The controls of a portable 230 V machine sit in a box on top of its motor. Design the cover that carries them; 1,500 a year. Positions are from the middle of the steel bottom plate's upper face, x lengthwise.

- Fixed by four M6 screws from below, at x = ±60 and y = ±66 mm.
- Rocker switch: snaps into a 28 x 22 mm cut-out.
- Twin start-stop button: 22.3 mm hole; its contact block hangs 42 mm below the panel and needs wiring room beneath. Start stands 8 mm above the panel, Stop 16 mm.
- Two snap-in lamps, 12 mm holes.
- Inside: a capacitor up to 42 mm high, and a board 102 x 62 mm with parts up to 33 mm high.
- Start must be guarded against being knocked; Stop must be easy to hit.
- Not over 210 x 180 x 75 mm.
- Live parts inside, so the cover must not feed a fire. Dry indoor use, IP20, with knocks.
- The mould may have no slides.

A moulded shell in flame-retardant ABS insulates the live parts, takes knocks, and brings all the openings out of one tool. Every feature faces up or down and the sides lean inward, so two mould halves are enough.

The panel lies 50.5 mm up, which leaves 8.5 mm under the contact block for wires. It is flat, 165 x 37 mm, and 2.5 mm thick like the walls, so the shell cools evenly. The rocker is at x = 63.5, the button at 9 and the lamps at -31.

Two arched ridges run beside the panel, about 64 mm high. Near the button they stand about 13 mm above the panel. Start therefore lies sheltered between them, while Stop still stands out.

The shell is 200 x 169 mm. Its sides are slightly barrelled, which stiffens them without ribs. Four posts of 14 mm diameter have 8 mm holes for heat-set M6 inserts, because threads cut in ABS would wear when the box is opened.

CAD program (FreeCAD, mm):

```python
"""Box cover."""

import math

import FreeCAD as App
import Part
from FreeCAD import Vector

BOX_L = 200
BOX_W = 169
BOX_END_R = 294
BOX_SIDE_R = 480
BOX_WALL = 2.5
BOX_ROWS = [(0, 0.3), (27.5, 1.5), (66.5, 25)]  # height and inset
PANEL_Z, PANEL_L, PANEL_W, PANEL_RECESS, RIDGE, EAVE, ROOF_DROP = 50.5, 165, 37, 0.6, (40.5, 64.5), (90, 47.5), 12
ROCKER_X, ROCKER_HOLE, BUTTON_X, BUTTON_HOLE, LAMP_X, LAMP_Y, LAMP_HOLE = 63.5, (28, 22), 9, 22.3, -31, 9, 12  # IEC 60947-5-1 button hole
BOX_SCREWS = [(x, y) for x in (-60, 60) for y in (-66, 66)]
BOX_POST = 14
POST_HOLE = 8


def turned(*points):
    """A half section of (radius, z), revolved about z."""
    outline = [Vector(r, 0, z) for r, z in points]
    face = Part.Face(Part.makePolygon(outline + outline[:1]))
    return face.revolve(Vector(0, 0, 0), Vector(0, 0, 1), 360)


def box_plan(inset, z):
    """The barrel outline at height z, its four corners rounded."""
    fillet = 2
    a, b = BOX_END_R - BOX_L / 2, BOX_SIDE_R - BOX_W / 2
    end_r, side_r = BOX_END_R - inset, BOX_SIDE_R - inset

    # centre of the corner fillet, where the two arcs set in by its radius meet
    d = math.hypot(a, b)
    along = ((end_r - fillet) ** 2 - (side_r - fillet) ** 2 + d**2) / (2 * d)
    across = math.sqrt((end_r - fillet) ** 2 - along**2)
    cx = -a + (a * along + b * across) / d
    cy = (-b * along + a * across) / d
    end = math.degrees(math.atan2(cy, cx + a))
    side = math.degrees(math.atan2(cy + b, cx))

    arcs = [  # radius, centre, first and last angle
        (end_r, -a, 0, 0, end),
        (fillet, cx, cy, end, side),
        (side_r, 0, -b, side, 180 - side),
        (fillet, -cx, cy, 180 - side, 180 - end),
        (end_r, a, 0, 180 - end, 180 + end),
        (fillet, -cx, -cy, 180 + end, 180 + side),
        (side_r, 0, b, 180 + side, 360 - side),
        (fillet, cx, -cy, 360 - side, 360 - end),
        (end_r, -a, 0, 360 - end, 360),
    ]
    return Part.Wire([
        Part.makeCircle(r, Vector(x, y, z), Vector(0, 0, 1), first, last)
        for r, x, y, first, last in arcs
    ])


def rounded(points, corners, radius):
    """A closed polygon with the corners of the given indices rounded."""
    edges = []
    start = points[0]
    for i in range(1, len(points)):
        p = points[i]
        if i in corners:
            u = (points[i - 1] - p).normalize()
            v = (points[i + 1] - p).normalize()
            angle = u.getAngle(v) / 2
            length = radius / math.tan(angle)
            middle = p + (u + v).normalize() * (radius / math.sin(angle) - radius)
            edges.append(Part.LineSegment(start, p + u * length).toShape())
            edges.append(Part.Arc(p + u * length, middle, p + v * length).toShape())
            start = p + v * length
        else:
            edges.append(Part.LineSegment(start, p).toShape())
            start = p
    edges.append(Part.LineSegment(start, points[0]).toShape())
    return Part.Wire(edges)


def box_form(wall):
    """The box cover as a solid, set in by wall: barrel sides, and two arched ridges beside a flat panel."""
    floor = PANEL_Z - wall if wall else PANEL_Z + PANEL_RECESS
    plans = [box_plan(inset + wall, max(z - wall / 4, 0)) for z, inset in BOX_ROWS]
    sides = Part.makeLoft(plans, True, True)

    roofs = []
    for x, drop in ((-BOX_L / 2, ROOF_DROP), (0, 0), (BOX_L / 2, ROOF_DROP)):
        half = [(EAVE[0], -1), (EAVE[0], EAVE[1] - drop - wall), (RIDGE[0], RIDGE[1] - drop - 1.15 * wall), (PANEL_W / 2 + 0.5 + wall / 4, floor)]
        outline = half + [(-y, z) for y, z in reversed(half)]
        roofs.append(rounded([Vector(x, y, z) for y, z in outline], (2, 5), 6 - wall))
    return sides.common(Part.makeLoft(roofs, True, False, False, 8))


def box_room():
    """The inside of the box cover, round its four screw posts."""
    room = box_form(BOX_WALL)
    post = turned((POST_HOLE / 2 + 0.05, 0), (BOX_POST / 2, 0), (BOX_POST / 2 + 0.6, 60), (POST_HOLE / 2 - 0.5, 60))
    for x, y in BOX_SCREWS:
        room = room.cut(post.translated(Vector(x, y, 0)))
    return room


recess = Part.makeBox(PANEL_L, PANEL_W, 1, Vector(-PANEL_L / 2, -PANEL_W / 2, PANEL_Z))

# the openings run on into the room below the panel
depth = 2 * BOX_WALL
bottom = PANEL_Z - depth
openings = [
    Part.makeBox(ROCKER_HOLE[0], ROCKER_HOLE[1], depth, Vector(ROCKER_X - ROCKER_HOLE[0] / 2, -ROCKER_HOLE[1] / 2, bottom)),
    Part.makeCylinder(BUTTON_HOLE / 2, depth, Vector(BUTTON_X, 0, bottom)),
]
for y in (-LAMP_Y, LAMP_Y):
    openings.append(Part.makeCylinder(LAMP_HOLE / 2, depth, Vector(LAMP_X, y, bottom)))

result = box_form(0).cut(box_room()).cut(recess)
for opening in openings:
    result = result.cut(opening)

Part.show(result)
```
